Before a fitter pushes gauge pins into a robot's roll joint, he has to bring it close to zero by eye. He needs a scale to do so.

- It sits on a fixed, painted steel cylinder, 182 across and 24 wide. Screw heads stand 2 mm off its rear 10 mm, which leaves a free band 14 wide in front of them.
- The pointer is a lug on the turning flange, 8 mm ahead of the scale's front edge. It is 26 wide, with a 6 mm gauge hole in its middle, and at zero it stands on top of the arm.
- It should show at least 10° to either side of zero, to about 1.5° by eye.
- It must stay readable after years of oil, dust and wiping.
- Nothing may snag a cleaning rag.
- One for each robot, 300 a year.

Printed marks wear off under oily rags, so the marks are cut into metal. Stainless 304, 0.5 thick, needs no paint and rolls easily.

The strip is 48 long and 10 wide, rolled to the cylinder's radius of 91. It covers 30° of the circumference and lies flat enough to be bonded, with no screw heads to catch a rag. It is bonded on top of the cylinder, its middle mark in line with the lug's gauge hole, once the joint has been set to zero with the gauge. On the side, 90° from where the lug stands at zero, it couldn't show zero at all.

Nine marks stand 3° apart, which is 4.8 mm at this radius. Half a division can be judged by eye against the gauge hole in the lug's middle, and the marks reach 12° to either side. Each is 0.3 wide and 0.2 deep, and starts at the edge nearest the lug. The middle mark is zero and is 9 long, the other eight are 6. With all nine alike, nothing would tell the zero mark from the others, and a miscount by one would read 3° wrong, twice what is allowed. The laser cuts the outline and engraves the marks while the strip is flat, and rolling follows. Tumbling takes off the burr.

CAD program (CadQuery, mm):

```python
"""Roll scale. The zero scale of the robot's roll joint, rolled about z. Its front edge, nearest the lug on the turning flange, lies on z = 0, and z runs away from the lug. It is bonded on top of the arm, its middle mark in line with the lug's gauge hole at zero."""

import math
import cadquery as cq


def polar(radius, angle):
    return radius * math.cos(math.radians(angle)), radius * math.sin(math.radians(angle))


REDUCER_4_CASE = [(182, 28), (224, 50), (182, 66), (174, 80)]  # (diameter, up to z): nose, flange, spigot, rear
ROLL_SCALE, SCALE_TICKS = (48, 10, 0.5), (9, 3, 6, 9)  # length, width, sheet; count, degrees apart, length, length of the zero mark
SCALE_RADIUS = REDUCER_4_CASE[0][0] / 2
TICK_ANGLES = [SCALE_TICKS[1] * (k - SCALE_TICKS[0] // 2) for k in range(SCALE_TICKS[0])]

length, width, sheet = ROLL_SCALE
sweep = math.degrees(length / (SCALE_RADIUS + sheet / 2))
outer = SCALE_RADIUS + sheet
strip = (
    cq.Workplane("XY")
    .moveTo(*polar(SCALE_RADIUS, -sweep / 2))
    .threePointArc((SCALE_RADIUS, 0), polar(SCALE_RADIUS, sweep / 2))
    .lineTo(*polar(outer, sweep / 2))
    .threePointArc((outer, 0), polar(outer, -sweep / 2))
    .close()
    .extrude(width)
)
for angle in TICK_ANGLES:
    tick = (
        cq.Workplane("XY")
        .box(0.4, 0.3, SCALE_TICKS[2] if angle else SCALE_TICKS[3], centered=(True, True, False))
        .translate((outer, 0, 0))
        .rotate((0, 0, 0), (0, 0, 1), angle)
    )
    strip = strip.cut(tick)

result = strip
```
